Four module ports stand in two columns, and one upright wall must part them. Datum: x = 0 at the wall's middle, y = 0 at the mouth, z = 0 at mid-height; mm.
- The ports leave 0.25 between columns. Floor z = −12.35, top's underside z = 12.35, rear cover's inner face y = 64.0.
- Slots 0.5 × 1.7 await it in the top (y = 14.7, 35.2 and 51.6, each ±1.65), the floor (y = 8.2) and the rear cover (z = 6.5). Each slot runs from x = −0.175 to 0.325, with its wider side where the tab folds, toward +x. All three sheets are 0.25 thick.
- Board face z = −12.9; plated holes 1.05 at y = 11.7 + 8.2i, five in all. The floor has slots 0.35 × 2.2 there.
- Latch plates reach in from both sides with tabs 0.3 × 1.5, at z = ±3.25, y = 8.1 + 7i and 10.9 + 7i, six of each. Each tab pulls forward with 11 N.
- A plastic bar passes behind y = 60.4. Its top is at z = −7.3, with a groove 0.35 wide down to z = −8.3 that holds the wall's lower edge.
- Air must cross between columns; holes at most 3.
- Yearly need: 200,000.

The room between the columns sets the thickness at 0.25, so this is a flat stamping. Hard nickel silver carries the latch load and grounds the middle of the cage without plating. Each latch tab bears on an edge of 0.3 × 0.25, and 11 N there is about 150 MPa.

The 24 slots for those tabs are 1.7 × 0.4, which gives 0.1 of play at each end and 0.1 in height. The closest neighbours keep a web of 1.1.

Eight tabs, 1.5 wide, hold the wall to its neighbours: six through the top, one through the floor and one through the rear cover. They stay straight until the neighbour is on, then fold flat against it, with no loose fastener.

Five eye-of-the-needle pins with shoulders go through the floor into the board. The lower rear corner is cut away for the plastic bar. Thirty-three holes of 2.0 let air cross.

CAD program (CadQuery, mm):

```python
"""Divider."""

import math

import cadquery as cq

T = 0.25
BEND_R = 0.25
PLAY = 0.1
PORT_H = 8.95
BAND = 6.8
LENGTH = 64.25
STANDOFF = 0.3
IN_H = BAND / 2 + PORT_H
OUT_H = IN_H + T
BOARD, BACK = -OUT_H - STANDOFF, LENGTH - T
VENT_D, VENT_PITCH, VENTS = 2.0, 4.6, 11
SIDE_VENT_Y = 12.0
SIDE_VENT_Z = 6.5
PIN_L, PIN_W, SHOULDER_W, PIN_PITCH = 3.05, 1.2, 2.0, 8.2  # for plated holes of 1.05
PIN_Y = [11.7 + i * PIN_PITCH for i in range(5)]
EYE = (0.4, 1.4)
TAB_W = 1.5
TAB_L = 1.4
TOP_TAB_Y = [y + dy for y in (14.7, 35.2, 51.6) for dy in (-1.65, 1.65)]
REAR_TAB_Z, FLOOR_TAB_Y = 6.5, 8.2
INNER_TAB_Y = {leg: [9.5 + 1.4 * leg + 7 * i for i in range(6)] for leg in (1, -1)}  # these share the pull on a latch
LATCH_T = 0.3  # the latch plates' strip, heavier than the walls', since it holds a module against 90 N
LEG_Z = (BAND - LATCH_T) / 2
KEY_Y = 60.4
KEY_H = 5.6
RAIL_H = 1.0


def board_pin(y):
    """An eye-of-the-needle pin under the wall, with a shoulder that stands on the board."""
    neck, belly, tip = (0.3 * PIN_W, -0.15 * PIN_L), (PIN_W / 2, -PIN_L / 2), (0.1 * PIN_W, -PIN_L)
    shoulder_h = STANDOFF + T
    foot = SHOULDER_W / 2 - shoulder_h / math.tan(math.radians(55))
    return (
        cq.Workplane("YZ", origin=(0, y, BOARD))
        .moveTo(-SHOULDER_W / 2, shoulder_h)
        .lineTo(SHOULDER_W / 2, shoulder_h)
        .lineTo(foot, 0)
        .lineTo(neck[0], 0)
        .lineTo(*neck)
        .threePointArc(belly, tip)
        .lineTo(-tip[0], tip[1])
        .threePointArc((-belly[0], belly[1]), (-neck[0], neck[1]))
        .lineTo(-neck[0], 0)
        .lineTo(-foot, 0)
        .close()
        .moveTo(0, belly[1])
        .ellipse(EYE[0] / 2, EYE[1] / 2)
        .extrude(T / 2, both=True)
    )


def tab(origin, normal):
    """A tab that goes along the plane's y through the wall at its origin, and is then folded toward x."""
    end = TAB_L - 1.5 * T
    return (
        cq.Workplane(cq.Plane(origin=origin, xDir=(1, 0, 0), normal=normal))
        .moveTo(-T / 2, -T)
        .vLine(T)
        .tangentArcPoint((BEND_R + T, BEND_R + T))
        .hLine(end)
        .vLine(-T)
        .hLine(-end)
        .tangentArcPoint((-BEND_R, -BEND_R))
        .vLine(-T)
        .close()
        .extrude(TAB_W / 2, both=True)
    )


vents = [
    (SIDE_VENT_Y + i * VENT_PITCH, z)
    for i in range(VENTS)
    for z in (-SIDE_VENT_Z, 0, SIDE_VENT_Z)
]
slots = [(y, z) for y in INNER_TAB_Y[1] + INNER_TAB_Y[-1] for z in (-LEG_Z, LEG_Z)]
notch_top = BOARD + KEY_H - RAIL_H

# An upright wall with its vents and the notch for the plastic bar
divider = (
    cq.Workplane("YZ")
    .polyline([
        (0, -IN_H),
        (KEY_Y, -IN_H),
        (KEY_Y, notch_top),
        (BACK, notch_top),
        (BACK, IN_H),
        (0, IN_H),
    ])
    .close()
    .pushPoints(vents)
    .circle(VENT_D / 2)
    .pushPoints(slots)
    .rect(TAB_W + 2 * PLAY, LATCH_T + PLAY)  # slots for the latch plates
    .extrude(T / 2, both=True)
)

for y in PIN_Y:
    divider = divider.union(board_pin(y))

for y in TOP_TAB_Y:
    divider = divider.union(tab((0, y, IN_H), (0, -1, 0)))
divider = divider.union(tab((0, FLOOR_TAB_Y, -IN_H), (0, 1, 0)))
divider = divider.union(tab((0, BACK, REAR_TAB_Z), (0, 0, 1)))

result = divider
```
